The turning head of a toy stands on a servo. A bearing is needed between the servo's ABS case, its output shaft and the ABS block that turns on top.

Datum: the floor of a recess in the case, on the shaft's axis, z up.
- Recess: 13 mm across, 0.5 deep to the case's top.
- Below it, a bore of 7.84, 1.45 long, with a keyway 1.35 wide that reaches y -4.7.
- Shaft: 6.0 in diameter, glass-filled nylon. Its round ends at z 0.9, with a 0.2 chamfer.
- The turning block's underside is at z 0.9 and must not touch the case.
- The output gear's hub ends at z -1.55 and turns.
- Load: about 3 N of weight, and up to 40 N sideways from the gear.
- Turning is slow, 90 degrees each way. 20,000 a year.

Two surfaces have to run here: a face under the block and a bore round the shaft. ABS rubbing on ABS or on glass-filled nylon would wear, so a separate moulded nylon bush does both.

Its flange is 12 across and 0.9 thick. It lies in the recess and stands 0.4 above the case, so the block rides on nylon and clears the case. The block also shuts the bush in, and no fastening is needed.

The 7.8 spigot goes 1.4 down, which leaves 0.15 to the gear's hub. Together with the flange the bush is 2.3 long. The 0.2 lead-in at the foot of the bore and the 0.2 chamfer at the top of the shaft leave a bearing 1.9 long. Sideways, 40 N over 6 x 1.9 mm is about 3.5 MPa on average. The gear pulls from below the bush, so the ends of the bore see much more, and wear there is to be tested. The bore is 6.15, so the shaft turns freely.

A key, 1.2 wide and 0.7 proud, keeps the bush still. The wear then stays in the bore and under the block, and off the case.

The model, in CadQuery:

```python
"""Bush. Its flange lies in a recess of the case at z = 0, and bears the rotary block, which shuts it in."""

import cadquery as cq

PLAY = 0.05  # case and block each keep this far from the plane between them
EDGE = 0.3  # the key stops this far short of the spigot's end
RUN = 0.15
END_FLOAT = 0.15  # each side of a gear
BORE_LEAD = 0.2  # chamfer at the foot of the bore and of the spigot
SERVO_HIGH = 40
OUTPUT_Z = 34.1
COLLAR_HIGH = 0.8
CLUTCH_WIDE = 3
OUTPUT_HIGH = COLLAR_HIGH + CLUTCH_WIDE
JOURNAL = 6
BUSH_D = 7.8
BUSH_FLANGE = 12
BUSH_SUNK = 0.5
BUSH_Z = SERVO_HIGH - PLAY - BUSH_SUNK  # under its flange
BUSH_KEY = (1.2, 0.7)  # wide and proud
RELIEF = 0.3  # taken off the block's underside as well, to make room for the flange
BLOCK_FACE = PLAY + RELIEF

foot, top = OUTPUT_Z + OUTPUT_HIGH + END_FLOAT - BUSH_Z, SERVO_HIGH + BLOCK_FACE - BUSH_Z

spigot = cq.Workplane("XY").circle(BUSH_D / 2).extrude(foot)

key_reach = BUSH_D / 2 + BUSH_KEY[1]
key = (
    cq.Workplane("XY")
    .center(0, -key_reach / 2)
    .rect(BUSH_KEY[0], key_reach)
    .extrude(foot + EDGE)
)

bush = (
    cq.Workplane("XY")
    .circle(BUSH_FLANGE / 2)
    .extrude(top)
    .union(spigot)
    .union(key)
    .faces(">Z")
    .workplane()
    .hole(JOURNAL + RUN)
    .faces("<Z")
    .chamfer(BORE_LEAD)
)

result = bush
```
